Please design the lever that grips a fob watch by its rim. We need 40,000 a year. Datum: the watch's axis at the lever's underside; x along the band, y across it, z toward the watch, in mm.

It turns on two 1.05 journals, at (9.5, 2) in a bracket and at (0, 10) on a partner lever. The second leaves 0.9 between partner and rivet head. Opening turns it 22.5° clockwise, seen from the watch, while the first journal moves along x and the second along y. The bracket's rim offers a stop when shut, an end face from (7.2, 2.7) to (7.5, 2.9), and when open, a corner at (-1.0, -1.4) from the first journal.

A spring cap at x = 11.75 presses toward +y on a face at y = 3.75, with 2 to 14 N. The watch's back lies at z = 1.55. Cases are 27 to 30 across and 8 to 11 thick. Shut, the claw faces out at 150° from +x; open, it must clear a 30 case. The band pulls the bracket journal with 15 N along +x. Expect sweat.

The two journals are 12.4 mm apart, so 15 N gives at most 186 N·mm at the crossing. A flat 2.5 x 0.8 mm with a 1.15 mm hole has a net modulus of 0.75 mm³, so it sees about 250 MPa. The watch also bends the claw outward, so I use phosphor bronze in extra spring temper, with a yield of 750 MPa, and gild it.

At 40,000 a year a progressive die pays. It keeps one thickness throughout, and 0.8 mm leaves 0.1 mm of play at the crossing.

The claw turns up on a 2.3 mm inside radius, stands upright briefly and then leans in by 35°. Its round tip ends 8.2 mm above the watch's back, beyond the middle of an 11 mm case.

Behind the bracket pivot, a tail with a 0.35 mm tip radius rocks on the spring cap. A nib meets the rim's end when shut, and a heel 1.1 mm wide meets its corner when open.

The part in OpenSCAD (millimetres):

```openscad
// Front lever.

$fn = 96;
eps = 0.01;

SHEET = 0.3;  // the bracket's thickness
RUN = 0.1;
PIVOT_X = 9.5;
PIVOT_Y = 2;
CROSS_Y = 10;
LEVER_W = 2.5;
LEVER_T = 0.8;
BELLY = [7, 6.8];
ARM_R = 10;
ARM_TURN = 28;
ARM_RUN = 3.6;
// the way from the middle to the claw, and its bends
CLAW_ANGLE = 150;
CLAW_START = 10.6;
CLAW_R = 2.3;
CLAW_RISE = 1.1;
CLAW_LEAN = 35;
CLAW_L = 4.7;
CLAW_DRIFT = 18;
OPEN = 22.5;  // degrees that each lever turns: the tips then clear 30.3, for a case of 27 to 30
// the tail's round tip rocks on a cap of the holder spring
TAIL_X = 2.1;
TAIL_Y = 4.1;
TAIL_R = 0.35;
// the heel stops the open lever on the corner of the bracket's rim; the nib stops the shut one
HEEL_L = 2.8;
HEEL_W = 1.1;
NIB_L = 2;
RIM_R = 0.3;
SIDE_ANGLE = 28;
SIDE_REACH = 2.5;
VEE_X = -1.05;
VEE_ANGLE = 24;
RIM_FROM = 0.55;
RIM_TO = 3;
RIM_W = RIM_R + SHEET;
JOURNAL_D = 1.05;

function last(path) = path[len(path) - 1];

// The stations [x, y, heading] of one move, a straight or a bend, in steps of at most a degree.
function leg(from, move) =
    is_num(move)
        ? [[from.x + move * cos(from[2]), from.y + move * sin(from[2]), from[2]]]
        : let (steps = ceil(abs(move[1])))
          [for (i = [1 : steps])
              let (
                  turn = move[1] * i / steps,
                  chord = 2 * move[0] * sin(abs(turn) / 2),
                  way = from[2] + turn / 2
              )
              [from.x + chord * cos(way), from.y + chord * sin(way), from[2] + turn]];

// A path continued by straights (a length) and bends ([radius, degrees to the left]).
function bent(path, moves, i = 0) =
    i == len(moves) ? path : bent(concat(path, leg(last(path), moves[i])), moves, i + 1);

// A band along a path; rounded is 1 for a round start, -1 for a round end.
module band(path, width, rounded = 0) {
    half = width / 2;
    polygon([
        for (p = path) [p.x - half * sin(p[2]), p.y + half * cos(p[2])],
        for (i = [len(path) - 1 : -1 : 0])
            let (p = path[i]) [p.x + half * sin(p[2]), p.y - half * cos(p[2])]
    ]);
    if (rounded != 0) {
        tip = rounded > 0 ? path[0] : last(path);
        translate([tip.x, tip.y]) rotate(tip[2]) circle(d = width);
    }
}

// Height at x of a line along the bracket's slanted side, reach from the rivet.
function side_y(x, reach) = PIVOT_Y + reach / cos(SIDE_ANGLE) - x * tan(SIDE_ANGLE);

// The belly is an arc from the pivot through BELLY to the crossing.
pivot = [PIVOT_X, PIVOT_Y];
cross_point = [0, CROSS_Y];
to_belly = BELLY - pivot;
from_belly = cross_point - BELLY;
belly_chord = cross_point - pivot;
belly_turn = 2 * (atan2(from_belly.y, from_belly.x) - atan2(to_belly.y, to_belly.x));
belly_r = norm(belly_chord) / (2 * sin(belly_turn / 2));
ahead = atan2(belly_chord.y, belly_chord.x) - belly_turn / 2;

arm = bent([[PIVOT_X, PIVOT_Y, ahead]], [[belly_r, belly_turn], [ARM_R, ARM_TURN], ARM_RUN]);
arm_end = last(arm);
turn = arm_end[2] - CLAW_ANGLE;
root_r = (CLAW_START + CLAW_R - arm_end.x * cos(CLAW_ANGLE) - arm_end.y * sin(CLAW_ANGLE)) / sin(turn);
lever_path = bent(arm, [[root_r, -turn], 2 * LEVER_T]);

// how far aside the claw stands
aside = last(lever_path).y * cos(CLAW_ANGLE) - last(lever_path).x * sin(CLAW_ANGLE);

module tail() {
    translate([PIVOT_X, 0]) {
        polygon([
            [0, TAIL_Y - TAIL_R],
            [TAIL_X, TAIL_Y - TAIL_R],
            [TAIL_X, TAIL_Y + TAIL_R],
            [0, side_y(0, SIDE_REACH) - SHEET]
        ]);
        translate([TAIL_X, TAIL_Y]) circle(r = TAIL_R);
    }
}

module heel() {
    heel_x = VEE_X + SHEET * cos(VEE_ANGLE) - RIM_FROM * sin(VEE_ANGLE);
    translate(pivot) rotate(OPEN) translate([heel_x, -HEEL_L]) square([HEEL_W, HEEL_L]);
}

module nib() {
    translate([PIVOT_X + VEE_X, 0]) rotate(VEE_ANGLE) translate([0, RIM_TO])
        polygon([[0, 0], [LEVER_W / 2, 0], [LEVER_W / 2, NIB_L], [RIM_W, NIB_L], [0, SHEET]]);
}

// A lever seen from the watch, as far as its claw stands upright.
module lever_plan() {
    band(lever_path, LEVER_W, rounded = 1);
    tail();
    heel();
    nib();
}

// The leaning end of a claw, from the end of its bend; it curves a little to one side.
module claw_plan() {
    drift_r = CLAW_L / 2 / (CLAW_DRIFT * PI / 180);
    spine = bent([[-eps, 0, 0]], [eps, [drift_r, -CLAW_DRIFT], CLAW_L / 2 - LEVER_W / 2]);
    band(spine, LEVER_W, rounded = -1);
}

// Stands a profile upright along the claw's way: x runs outwards, y up.
module radial() {
    rotate(CLAW_ANGLE) translate([0, aside, 0]) rotate([90, 0, 0]) children();
}

r = CLAW_R + LEVER_T / 2;
root = bent([[-2 * CLAW_START, LEVER_T / 2, 0]], [3 * CLAW_START, [r, 90]]);
curl = bent([[last(root).x, last(root).y - eps, 90]], [eps + CLAW_RISE, [r, CLAW_LEAN]]);

module strip() {
    radial() linear_extrude(height = 4 * CLAW_START, center = true) band(root, LEVER_T);
}

module bend() {
    radial() linear_extrude(height = LEVER_W, center = true) band(curl, LEVER_T);
}

module claw() {
    radial()
        translate([last(curl).x, last(curl).y, 0])
            rotate(90 + CLAW_LEAN)
                rotate([-90, 0, 0])
                    linear_extrude(height = LEVER_T, center = true) claw_plan();
}

module lever() {
    difference() {
        union() {
            intersection() {
                translate([0, 0, -eps]) linear_extrude(height = CLAW_R + 2 * LEVER_T) lever_plan();
                strip();
            }
            bend();
            claw();
        }
        for (p = [pivot, cross_point])
            translate([p.x, p.y, -eps]) cylinder(d = JOURNAL_D + RUN, h = LEVER_T + 2 * eps);
    }
}

lever();
```
